People carry a 10.8 kg robotic mower with one hand by this part; allow twice the weight for a snatch. Positions are in mm from the ground under the drive axle's middle, x toward the tail, z up. It stands on the chassis lid at z 184, where thread-forming screws of 4.2 come up from inside at (203, ±67.5) and (238, ±64.5). A coloured trim band covers its top: the band is 54 to 82 from the centre line at x 195, z 231, and closes round the tail between x 300 and 326 at z 255. Its edges turn down by 4 mm. Two bosses under the band, for thread-forming screws of 2.9, end at (308, ±24), z 246. Fingers go under the tail end, where the body's surface lies at about z 205. It is used outdoors, at 40,000 a year.

A snatch of 212 N at x 313 pulls 75 mm behind the rear feet, which stand 35 mm behind the front ones. Each rear foot is then pulled up with (212 x 75 / 35 + 212) / 2 = 333 N. That calls for a stiff, strong plastic: PA6 with 30% glass, injection moulded.

The shape is a U in plan with a trough section, 3 mm thick and open upward, where the trim band closes it. Only where its floor climbs steeply behind the rear feet does it thin to about 2.1 mm. The snatch bends each arm there with 106 N x 51 mm = 5.4 Nm; even on a lever of only 10 mm that pulls the floor with 540 N, or 13 MPa over 20 x 2.1 mm, which this plastic bears easily. The arms are about 30 mm deep over the front feet and 37 mm over the rear ones, where the bending is greatest. At the grip the trough is only 10 to 12 mm deep. Its underside lies at z 240 there, which leaves about 35 mm for the fingers. The mower's weight presses the grip's lower edges into the fingers, where sharp ones would hurt, so they are rounded to about 3 mm. The round runs on along the arms, somewhat tighter, and leaves the wall as thick as it is beside it.

The four feet are cored 20 mm deep from below for thread-forming screws. Two recessed holes in the grip take the band's screws from underneath, so none shows on top.

The part in FreeCAD (millimetres):

```python
"""Handle."""

import math
import FreeCAD as App
import Part
from FreeCAD import Vector

WALL = 3
DRAFT = 1.5
PILOT = 3.3
BOSS = 8.2
SMALL_CLEAR = 3.2
LOOP_OUTER = [(-99, 0, 231), (-87, 47, 232), (-53, 81, 234), (0, 96, 235), (50, 92, 235), (100, 85, 234), (150, 83, 231), (195, 82, 230),
              (232, 79, 234), (256, 75, 240), (276, 71, 245), (296, 61, 250), (317, 37, 255), (326, 0, 256)]
LOOP_INNER = [(-65, 0, 231), (-55, 34, 232), (-30, 58, 234), (7, 69, 236), (50, 60, 237), (100, 56, 235), (150, 55, 232), (195, 54, 232),
              (230, 52, 237), (251, 50, 243), (267, 46, 247), (282, 38, 250), (295, 23, 253), (300, 0, 254)]
LOOP_LIP = 4
HANDLE_FLOOR = (216, 216, 216, 216, 216, 216, 206, 198, 197, 202, 226, 235, 239, 240)  # height of its underside at each station of the loop
HANDLE_FRONT = 188
GRIP_ROUND = 3  # how far the round of the lower edges reaches up the flank, and in under the floor: a radius of about 3 at the grip
HANDLE_FEET, GRIP_SCREWS = [(203, 67.5), (238, 64.5)], [(308, 24)]
SPINE_Z = 184


def both(points):
    """Each place, and its twin on the other side."""
    return [(x, side * y) for x, y in points for side in (-1, 1)]


def spacing(rails):
    """Spline parameters that suit all these rails."""
    knots = [0.0]
    for k in range(len(rails[0]) - 1):
        knots.append(knots[-1] + sum((Vector(r[k + 1]) - Vector(r[k])).Length for r in rails) / len(rails))
    return knots


def spline(p, start, end, knots):
    """A cubic spline through points at the given parameters, with the given derivatives at its ends."""
    last = len(p) - 1
    h = [b - a for a, b in zip(knots, knots[1:])]
    rate = [(p[k + 1] - p[k]) / h[k] for k in range(last)]

    # derivatives at the points, for continuous curvature
    known, share = [start], [0.0]
    for k in range(1, last):
        pivot = 2 * (h[k - 1] + h[k]) - h[k] * share[-1]
        known.append(((rate[k - 1] * h[k] + rate[k] * h[k - 1]) * 3 - known[-1] * h[k]) / pivot)
        share.append(h[k - 1] / pivot)
    slopes = [end]
    for k in range(last - 1, -1, -1):
        slopes.append(known[k] - slopes[-1] * share[k])
    slopes = slopes[::-1]

    poles = [p[0], p[0] + slopes[0] * (h[0] / 3)]
    for k in range(1, last):
        a = p[k] + slopes[k] * (h[k] / 3)
        b = p[k + 1] - slopes[k + 1] * (h[k] / 3)
        poles.append(a + (a - b) * (h[k - 1] / h[k]))
    poles += [p[last] - slopes[last] * (h[-1] / 3), p[last]]

    curve = Part.BSplineCurve()
    curve.buildFromPolesMultsKnots(poles, [4] + [1] * (last - 1) + [4], knots, False, 3)
    return curve.toShape()


def rail(half, knots):
    """A closed curve through half an outline and its mirror image."""
    p = [Vector(q) for q in half]
    start = Vector(0, 1.04 * (p[1].y - p[0].y) / (knots[1] - knots[0]), 0)
    end = Vector(0, 1.04 * (p[-1].y - p[-2].y) / (knots[-1] - knots[-2]), 0)
    twin = [Vector(q.x, -q.y, q.z) for q in p[::-1]]
    return Part.Wire([spline(p, start, end, knots),
                      spline(twin, end, start, [2 * knots[-1] - u for u in knots[::-1]])])


def lofted(rails, knots, smooth=()):
    """A solid ring lofted from rail to rail, with a crease at each but those named in smooth."""
    wires = [rail(r, knots) for r in rails]
    wires.append(wires[0])
    creases = [k for k in range(len(wires)) if k not in smooth]
    faces = []
    for a, b in zip(creases, creases[1:]):
        faces += Part.makeLoft(wires[a:b + 1], False, b - a == 1, False, 8).Faces
    skin = Part.makeCompound(faces)
    skin.sewShape()
    return Part.makeSolid(skin.Shells[0])


def shifted(half, out=0.0, up=0.0):
    """A rail moved outward in plan, and up."""
    p = [Vector(q[0], q[1], 0) for q in half]
    p = [Vector(p[1].x, -p[1].y, 0), *p, Vector(p[-2].x, -p[-2].y, 0)]
    moved = []
    for q, a, b, c in zip(half, p, p[1:], p[2:]):
        mean = ((b - a).normalize() + (c - b).normalize()) / 2
        n = Vector(-mean.y, mean.x, 0) * (out / mean.dot(mean))
        moved.append((b.x + n.x, b.y + n.y, q[2] + up))
    return moved


def lean(angle):
    return math.tan(math.radians(angle))


def peg(x, y, z0, z1, d, draft=1.0):
    """A round of diameter d at z0 that narrows toward z1 by the draft; a negative draft widens it."""
    height, base, way = abs(z1 - z0), Vector(x, y, z0), Vector(0, 0, math.copysign(1, z1 - z0))
    if draft:
        return Part.makeCone(d / 2, d / 2 - height * lean(draft), height, base, way)
    return Part.makeCylinder(d / 2, height, base, way)


def cored(x, y, mouth, floor, d, draft=0.55):
    """A blind hole of diameter d at its chamfered mouth, drafted."""
    way, taper = math.copysign(1, mouth - floor), abs(mouth - floor) * lean(draft)
    return turned([(0, floor), (d / 2 - taper, floor), (d / 2, mouth - 0.5 * way), (d / 2 + 0.5, mouth), (0, mouth)], x, y)


def holes(places, z0, z1, d):
    return [peg(x, y, z0, z1, d, 0) for x, y in places]


def turned(profile, x=0.0, y=0.0):
    """An (r, z) profile turned about an upright axis."""
    points = [Vector(x + r, y, z) for r, z in profile]
    face = Part.Face(Part.makePolygon(points + points[:1]))
    return face.revolve(Vector(x, y, 0), Vector(0, 0, 1), 360)


LOOP_KNOTS = spacing([LOOP_INNER, LOOP_OUTER])
GRIP_SEAT = 244  # the trim band's rear bosses stand 2 above this height, and the heads of their screws bear 0.5 below it


def round_edge(brim, floor, way):
    """Three rails that round the edge between a flank and the floor, from the flank to the underside."""
    flank = [Vector(f) + (Vector(b) - Vector(f)).normalize() * GRIP_ROUND for b, f in zip(brim, floor)]
    under = [Vector(p) for p in shifted(floor, way * GRIP_ROUND)]
    return [flank, [(a + Vector(f) * 2 + b) / 4 for a, f, b in zip(flank, floor, under)], under]


def handle_rails(depth=0.0):
    """Across the handle's trough, from its inner brim under its floor to its outer brim. Only the outer face, at no depth, has round edges."""
    rails = []
    for edge, way in ((LOOP_INNER, 1), (LOOP_OUTER, -1)):
        brim = shifted(edge, way * depth, -LOOP_LIP - 0.2)
        floor = [(x, y, z + depth * (1.3 if 200 < z < 230 else 1)) for (x, y, _), z in zip(shifted(brim, way * 3), HANDLE_FLOOR)]
        rails += [brim, *([floor] if depth else round_edge(brim, floor, way))][::way]
    return rails


def handle_front():
    """The space behind the handle's leaning front plane."""
    space = Part.makeBox(400, 400, 200, Vector(-200, -200, 0))
    space.Placement = App.Placement(Vector(HANDLE_FRONT, 0, 200), App.Rotation(Vector(0, 0, 1), Vector(1, 0, lean(DRAFT))))
    return space


handle = lofted(handle_rails() + handle_rails(WALL)[::-1], LOOP_KNOTS, smooth=(2, 5))  # smooth round both lower edges
handle = handle.common(handle_front())
bosses = [turned([(0, SPINE_Z), (BOSS / 2, SPINE_Z), (BOSS / 2 + 0.2, 198), (BOSS / 2, 206), (0, 206)], x, y) for x, y in both(HANDLE_FEET)]
bosses += [peg(x, y, GRIP_SEAT + 2, GRIP_SEAT - 3.5, 10, -3) for x, y in both(GRIP_SCREWS)]
handle = handle.multiFuse(bosses).removeSplitter()
handle = handle.cut([cored(x, y, SPINE_Z, 204, PILOT) for x, y in both(HANDLE_FEET)] + holes(both(GRIP_SCREWS), GRIP_SEAT - 1, GRIP_SEAT + 3, SMALL_CLEAR))
handle = handle.cut([peg(x, y, GRIP_SEAT - 0.5, GRIP_SEAT - 10, 6.4, -2) for x, y in both(GRIP_SCREWS)])

result = handle
Part.show(result)
```
